- A capping head hangs from this plate by two rods, and a hand-turned screw lifts the plate.
- Datum: the screw's axis, and the plate's underside.
- Rods: 25 mm across, at ±82 mm, each with an M8 thread 21 mm deep in its end. They must stand square and in line.
- Screw: its shoulder pushes up at the datum plane on the inner ring of a 10 × 30 × 9 mm ball bearing, which this plate houses. A 10 mm journal goes on up to a handwheel, whose 32 mm boss begins 20.5 mm above the datum.
- Load: about 410 N upward while the head is raised, friction included; 2,700 N upward if the operator winds on hard against the top stop.
- Indoor air, damp wiping.
- 200 a year.

The plate is a beam, pushed up in the middle and held down at ±82 mm. Winding against the stop gives 1,350 N × 82 mm = 111 N m. At the centre the 30 mm bearing seat leaves 14 mm of a 44 mm width. Counting only that, 14 × 20² / 6 = 933 mm³ and 119 MPa, under half the yield of aluminium 6061-T6. The 20 mm thickness also keeps 0.5 mm clear of the handwheel.

The bearing sits in a 9 mm deep seat from below. The hole above it is 22 mm, so a shoulder takes the upward push on the outer ring and the press fit need not.

Each rod enters a 3 mm seat from below, and an M8 screw is sunk 8.5 mm from above. The ends run 22 mm past the rods, 208 mm in all.

All three seats are bored from below in one set-up, which keeps screw and rods parallel. The plate is then anodised.

The model, in CadQuery:

```python
"""Top plate."""

import cadquery as cq

BOTH = (-1, 1)
CLEAR = {3: 3.4, 4: 4.5, 5: 5.5, 6: 6.6, 8: 9}
HEAD = {4: 7, 5: 8.5, 6: 10, 8: 13}
B6200 = (10, 30, 9)
SEAT_FIT = 0.02
SLIP_FIT = 0.02
ROD_SEAT = 3
SCREW_SEAT = round(B6200[1] - SEAT_FIT, 2)
LIFT_Y = 82
LIFT_D = 25
TOP_T = 20
LIFT_SEAT = round(LIFT_D + SLIP_FIT, 2)

LIFT_RODS = [(0, s * LIFT_Y) for s in BOTH]

result = (
    cq.Workplane("XY")
    .box(44, 208, TOP_T, centered=(True, True, False))
    .edges("|Z")
    .fillet(6)
    .faces(">Z")
    .workplane()
    .pushPoints(LIFT_RODS)
    .cboreHole(CLEAR[8], HEAD[8] + 1, 8.5)
    .faces("<Z")
    .workplane()
    .pushPoints(LIFT_RODS)
    .hole(LIFT_SEAT, ROD_SEAT)
    .faces("<Z")
    .workplane()
    .cboreHole(22, SCREW_SEAT, 9)  # seat for a 6200 bearing
)
```
